A vertical ball screw hangs from this plate, and its motor stands on top. Datum: screw axis and lower face.

- Back plate: 16 mm thick, front face 30 mm behind the axis. Its top edge has, at mid-thickness, M8 threads at ±20 and ±60 mm and 5 mm dowels at ±40, 5 mm proud, pitch within ±0.04.
- Bearing: KFL001 on the lower face, rim 38 mm, M6 bolts 48 mm apart across the slide.
- Motor bracket, above: 57 mm square, with a spigot of 31.96 x 2 mm and M5 threads in its base on a 47.14 mm square. Motor and bearing must be in line.
- A lock nut on the screw is slotted and tightened from above with a socket spanner 28 mm in outside diameter.
- Socket bracket, above: two M3 screws, 34 and 42 mm to the right and 12 behind.

Thrust reaches 1,357 N in a stall, upward or downward. Quantity: 300 yearly. Chips are about.

Motor and screw have to share one axis, so the bearing's recess, 38.1 x 1.5 mm, and the 32 mm passage are bored in one set-up. The passage centres the bracket's spigot with 0.04 mm of play and lets the socket spanner, 28 mm outside, reach the lock nut.

The plate is milled from 6061-T6, 150 x 78 x 15 mm. Working thrust presses the bearing into the plate. A stall while lifting pulls it down instead, with about 680 N on each of its two M6 bolts, which they carry easily. At a stall, 1,357 N × 38 mm puts 52 N m on the joint with the back plate.

The bracket's M5 screws come from below, so their heads are sunk 5.5 mm into the lower face and go in before the back plate is fitted. The M8 heads are sunk from above; the plate runs 2 mm past the back plate to leave 2.5 mm of wall behind them. One dowel has a round hole and the other a slot, so the pitch can vary.

The part in CadQuery (millimetres):

```python
"""Top plate. The origin is on the screw axis in the lower face; z points up, y to the front, and x to the left as seen from the front."""

import math
import cadquery as cq


def grid(dx, dy, x=0, y=0):
    """The four corners of a rectangle dx by dy about (x, y)."""
    return [(x + i * dx / 2, y + j * dy / 2) for i, j in ((-1, -1), (1, -1), (1, 1), (-1, 1))]


def row(pitch, count, y=0):
    """Evenly spaced places along x, centred on x = 0."""
    return [((k - (count - 1) / 2) * pitch, y) for k in range(count)]


def polar(radius, angle):
    return radius * math.cos(math.radians(angle)), radius * math.sin(math.radians(angle))


EDGE = 0.5  # chamfer round both faces of a plate
CORNER = 1  # radius of a plate's corners
LEAD_IN = 0.3  # chamfer of the dowel holes, the recess and the passage
PITCH = {3: 0.5, 4: 0.7, 5: 0.8, 6: 1, 8: 1.25}  # ISO coarse threads
CLEAR = {3: 3.4, 4: 4.5, 5: 5.5, 6: 6.6, 8: 9}  # ISO 273 clearance holes
RUN_OUT = 3  # pitches of core hole under a blind thread
COUNTERBORE = {5: 10.4, 6: 10.4, 8: 15}  # one size takes M5 and M6 heads
SINK = {5: 5.5, 6: 6.5, 8: 8.5}  # usual depth of a counterbore
DOWEL_D = 5
DOWEL_DEPTH = 7
DOWEL_SLOT_L, DOWEL_SLOT_W = DOWEL_D + 1, DOWEL_D + 0.03  # for the second dowel of each pair, along the line through both
END_T = 15
AXIS_H = 30  # from the back plate's front face to the screw axis
END_H = 2 * AXIS_H
PASSAGE = 32  # through an end plate, for the lock nut and its socket spanner of 28
FLANGE_BOLTS = row(48, 2)
FLANGE_W = 38
FLANGE_EAR = 15
EAR_ROOT = 30
SEAT_D, SEAT_DEPTH = FLANGE_W + 0.1, 1.5  # bored recess in an end plate, which centres the flange by its round rim
SEAT_EAR_R = FLANGE_EAR / 2 + 0.3  # room for the ears
EAR_SLOPE = math.degrees(math.atan2((EAR_ROOT - FLANGE_EAR) / 2, FLANGE_BOLTS[1][0]))
COLUMN_W = 150
BACK_T = 16  # with four M8 at 12 kN in each edge, the joints stay shut up to 120 N m
Z_END_SCREWS = (-60, -20, 20, 60)
TOP_PINS = (-40, 40)
BACK_LINE = -AXIS_H - BACK_T / 2  # middle of the back plate from the Z screw
TOP_DEPTH = END_H + BACK_T + 2  # with a wall behind its counterbores
MOTOR_HOLES = grid(47.14, 47.14)
SOCKET_X = 38
SOCKET_BACK = 28
TAB_HOLES = row(8, 2, 16)
TAB_THREAD = 8
BACK_SCREWS = [(x, BACK_LINE) for x in Z_END_SCREWS]
TOP_DOWELS = [(x, BACK_LINE) for x in TOP_PINS]
TAB_SCREWS = [(x - SOCKET_X, y - SOCKET_BACK) for x, y in TAB_HOLES]


def plate(length, width, thickness, y=0):
    return (
        cq.Workplane("XY", origin=(0, y, 0))
        .box(length, width, thickness, centered=(True, True, False))
        .edges("|Z").fillet(CORNER)
        .faces("<Z or >Z").edges().chamfer(EDGE)
    )


def upper(z):
    return cq.Workplane("XY", origin=(0, 0, z))


def lower(z):
    """The underside at height z. Its y runs against the piece's, which turned() undoes."""
    return cq.Workplane(cq.Plane(origin=(0, 0, z), xDir=(1, 0, 0), normal=(0, 0, -1)))


def turned(spots):
    return [(x, -y) for x, y in spots]


def counterbored(body, face, spots, size):
    return (
        body.copyWorkplane(face)
        .pushPoints(spots)
        .cboreHole(CLEAR[size], COUNTERBORE[size], SINK[size])
    )


def reamed(body, face, spots, d, depth=None):
    return body.copyWorkplane(face).pushPoints(spots).cskHole(d, d + 2 * LEAD_IN, 90, depth)


def dowel_slot(body, spot):
    """Clocks a piece about its first dowel, and leaves the distance between the two dowels free."""
    x, y = spot
    slot = (
        cq.Workplane("XY", origin=(x, y, 0))
        .slot2D(DOWEL_SLOT_L, DOWEL_SLOT_W)
        .extrude(DOWEL_DEPTH)
    )
    mouth = cq.selectors.BoxSelector(
        (x - DOWEL_SLOT_L, y - DOWEL_SLOT_W, -0.1), (x + DOWEL_SLOT_L, y + DOWEL_SLOT_W, 0.1)
    )
    return body.cut(slot).edges(mouth).chamfer(LEAD_IN)


def ear_room(radius):
    """Corners of the lozenge that touches a circle of this radius about each of the bearing's bolts."""
    ear = FLANGE_BOLTS[1][0]
    x, y = polar(radius, 90 - EAR_SLOPE)
    side = [(ear + x, -y), (ear + x, y), (0, y + (ear + x) * math.tan(math.radians(EAR_SLOPE)))]
    return side + [(-u, -v) for u, v in side]


def bearing_seat(body):
    """The recess that centres a KFL001, the screw's passage and the bearing's two threads in an end plate."""
    rim = cq.selectors.RadiusNthSelector(-1)
    recess = cq.Workplane("XY").circle(SEAT_D / 2).extrude(SEAT_DEPTH)
    body = body.cut(recess).faces("<Z").edges(rim).chamfer(LEAD_IN)
    ears = (
        cq.Workplane("XY")
        .polyline(ear_room(SEAT_EAR_R)).close()
        .extrude(SEAT_DEPTH)
        .union(cq.Workplane("XY").pushPoints(FLANGE_BOLTS).circle(SEAT_EAR_R).extrude(SEAT_DEPTH))
    )
    body = reamed(body.cut(ears), lower(SEAT_DEPTH), [(0, 0)], PASSAGE)
    body = body.faces(">Z").edges(rim).chamfer(LEAD_IN)
    return body.copyWorkplane(lower(SEAT_DEPTH)).pushPoints(FLANGE_BOLTS).hole(6)


top = plate(COLUMN_W, TOP_DEPTH, END_T, y=AXIS_H - TOP_DEPTH / 2)
top = bearing_seat(top)
top = counterbored(top, upper(END_T), BACK_SCREWS, 8)

# A reamed hole and a slot, for two dowels that stand in the mating piece
top = reamed(top, lower(0), turned(TOP_DOWELS[:1]), DOWEL_D, DOWEL_DEPTH)
top = dowel_slot(top, TOP_DOWELS[1])

top = counterbored(top, lower(0), MOTOR_HOLES, 5)
top = top.copyWorkplane(upper(END_T)).pushPoints(TAB_SCREWS).hole(3, TAB_THREAD)
top = (
    top.copyWorkplane(upper(END_T))
    .pushPoints(TAB_SCREWS)
    .hole(3 - PITCH[3], TAB_THREAD + RUN_OUT * PITCH[3])
)

result = top
```
